Three over-centre latches hold down the lid of a charcoal grill, 300,000 a year. This fixed part ties each to the bowl. Datum: the bowl's outer wall; x stands off it, z runs up it.
- Bowl: thin sheet with two 3.7 mm holes at z = 3 and −6. A backing plate and M3 lock nuts go inside.
- Lever: a channel, 14.6 mm wide inside, that straddles this part. It turns on a 3 mm pin at x = 7.5, z = 10.
- Shut, the inner face of the lever's back is at x = 12.8. It needs a stop near its lower end, z = −10.
- Shut, a 2.2 mm wire crosses at x = 6, z = −5, reaching in from each side to 2.5 mm from the middle. It moves outward with the lever.
- Pull on the pin: 150 N, up the wall.
- Outdoors.

A folded channel gives two ears for the pin and a flat back for the wall in one stroke of a progressive die. It is 1.2 mm DC01, nickel plated. Each ear carries 75 N on 3 × 1.2 mm, or 21 MPa.

The channel is 14 mm wide, which leaves the lever 0.3 mm a side. The pin holes are 3.2 mm. The ears' top corners are rounded so that the lever can swing round them.

Between z = −7.5 and 2.5 the ears are cut back to x = 4.3, which clears the crossing wire by 0.6 mm and lets it move straight out. Below the notch they rise again as two fingers to x = 12.5, just short of the lever's back, and these are its stop.

The back has two 3 mm holes for self-clinching M3 studs. Nothing then sticks up inside the channel, and the nuts are tightened from within the bowl.

The model, in FreeCAD:

```python
"""Latch base."""

import FreeCAD as App
import Part
from FreeCAD import Vector

LATCH_T = 1.2
LATCH_BEND = 1
BASE_W, BASE_LOW, BASE_TOP, EAR_H, NOTCH_X, NOTCH_LOW, NOTCH_TOP = 14, -12, 14.5, 11.5, 4.3, -7.5, 2.5
STUDS_Z = (3, -6)
STUD_D = 3
PIN_X = 7.5
PIN_Z = 10
LEVER_H = 14
PIN_HOLE = 3.2

STOP_H = LEVER_H - LATCH_T - 0.3  # past its dead centre the lever bears on two fingers of the base
EAR = [(STOP_H, BASE_LOW, 1), (STOP_H, NOTCH_LOW, 1), (NOTCH_X, NOTCH_LOW, 2), (NOTCH_X, NOTCH_TOP, 2), (EAR_H, NOTCH_TOP, 2), (EAR_H, BASE_TOP, 4.5)]


def back_edges(shape):
    """The upright edges at the lowest x."""
    x_max = shape.BoundBox.XMin + 0.01
    return [e for e in shape.Edges if e.BoundBox.XMax < x_max and e.BoundBox.ZLength > 1]


# side view, with each corner rounded to its own radius
corners = [(0, BASE_LOW), *[row[:2] for row in EAR], (0, BASE_TOP), (0, BASE_LOW)]
outline = Part.makePolygon([Vector(x, -BASE_W / 2, z) for x, z in corners])
base = Part.Face(outline).extrude(Vector(0, BASE_W, 0))
for x, z, radius in EAR:
    corner = Vector(x, 0, z)
    edge = min(base.Edges, key=lambda e: e.CenterOfMass.distanceToPoint(corner))
    base = base.makeFillet(radius, [edge])

# U of latch strip along z, open towards +x
base = base.makeFillet(LATCH_BEND + LATCH_T, back_edges(base))
inside_w = BASE_W - 2 * LATCH_T
inside = Part.makeBox(STOP_H, inside_w, BASE_TOP - BASE_LOW, Vector(LATCH_T, -inside_w / 2, BASE_LOW))
inside = inside.makeFillet(LATCH_BEND, back_edges(inside))
base = base.cut(inside)

pin_hole = Part.makeCylinder(PIN_HOLE / 2, 2 * BASE_W, Vector(PIN_X, -BASE_W, PIN_Z), Vector(0, 1, 0))
stud_holes = [
    Part.makeCylinder(STUD_D / 2, 4 * LATCH_T, Vector(-2 * LATCH_T, 0, z), Vector(1, 0, 0))
    for z in STUDS_Z
]

result = base.cut([pin_hole, *stud_holes])
Part.show(result)
```
